- One of two gripper fingers that hold studs and light parts for a robot.
- Datum: the jaw's flat underside (z = 0) and the plane of the gripping face (x = 0); x runs away from the held part.
- Jaw: 38 long from x = 0, 24 wide, with M6 threads at x = 22 and 33 on its middle line. Screws come from below.
- A rubber pad, 40 wide, 50 high and 3 thick, is glued to the gripping face, its lower edge 105 below the jaw.
- Force: 250 N at worst, taken at the lower edge.
- The finger reaches down beside other parts, so it should be slim at its tip. It rides at the arm's end, where mass counts.
- 40 a year.

The finger is an L. A foot 41 mm long and 10 mm thick lies under the jaw, and a leg hangs 105 mm down. It is 40 mm wide, to match the pad. The gripping face is one flat plane, so the pad glues on without a step.

Bending grows toward the jaw, so the leg tapers from 10 mm to 5 mm at the tip. At the top of the leg, 250 N × 95 mm / 667 mm³ gives 36 MPa. Through a screw hole in the foot it is about 47 MPa. Both are low for 6061-T6, which keeps the piece light. A 6.5 mm radius fills the inner corner.

It is milled from solid: the whole profile is cut from one side, and two 6.6 mm holes follow. The screw nearer the grip resists most of the prying, about 1.5 kN, which an M6 holds easily.

The model, in build123d:

```python
"""Finger. z = 0 under the jaw; x = 0 is its gripping side."""

import math
from build123d import *

def both(*values):
    return [side * v for v in values for side in (-1, 1)]


ADD, CUT = Mode.ADD, Mode.SUBTRACT
CLEAR = {3: 3.4, 4: 4.5, 5: 5.5, 6: 6.6, 8: 9, 10: 11, 12: 13.5, 16: 17.5}  # ISO 273 medium holes
FINGER_LONG = 105
FINGER_SCREWS = [(22, 0), (33, 0)]


def level(z):
    return Plane.XY.offset(z)


def outline(points):
    """A face through corners (x, y) or (x, y, radius)."""
    if isinstance(points, Face):
        return points
    if sum(a[0] * b[1] - a[1] * b[0] for a, b in zip(points, [*points[1:], points[0]])) < 0:
        points = points[::-1]
    corners, edges, ends = [Vector(*p[:2]) for p in points], [], []
    for k, (p, here) in enumerate(zip(points, corners)):
        a, b = (corners[k - 1] - here).normalized(), (corners[(k + 1) % len(corners)] - here).normalized()
        r, half = p[2] if len(p) > 2 else 0, math.radians(a.get_angle(b)) / 2
        back = r / math.tan(half) if r else 0
        ends.append((here + a * back, here + (a + b).normalized() * (r / math.sin(half) - r) if r else None, here + b * back))
    for (first, middle, last), after in zip(ends, [*ends[1:], ends[0]]):
        if middle is not None:
            edges.append(Edge.make_three_point_arc(first, middle, last))
        if (after[0] - last).length > 1e-6:
            edges.append(Edge.make_line(last, after[0]))
    return Face(Wire(edges))


def pattern(solid, on, at, mode):
    add([solid.moved(on.location * Pos(*p)) for p in at], mode=mode)


def slab(shape, z0, z1, on=Plane.XY, at=((0, 0),), mode=ADD):
    """Extrudes an outline from z0 to z1."""
    pattern(Solid.extrude(outline(shape).moved(Pos(0, 0, z0)), (0, 0, z1 - z0)), on, at, mode)


def disc(d, z0, z1, on=Plane.XY, at=((0, 0),), mode=ADD):
    pattern(Solid.make_cylinder(d / 2, abs(z1 - z0), level(min(z0, z1))), on, at, mode)


def drill(d, at, depth, on=Plane.XY):
    """Plain holes, from the plane inward."""
    disc(d, -depth, 0, on, at, CUT)


with BuildPart() as finger:
    slab([(0, 0), (0, -FINGER_LONG), (5, -FINGER_LONG), (10, -30), (10, -10, 6.5), (41, -10), (41, 0)], *both(20), Plane.XZ)
    drill(CLEAR[6], FINGER_SCREWS, 10)

result = finger.part
```
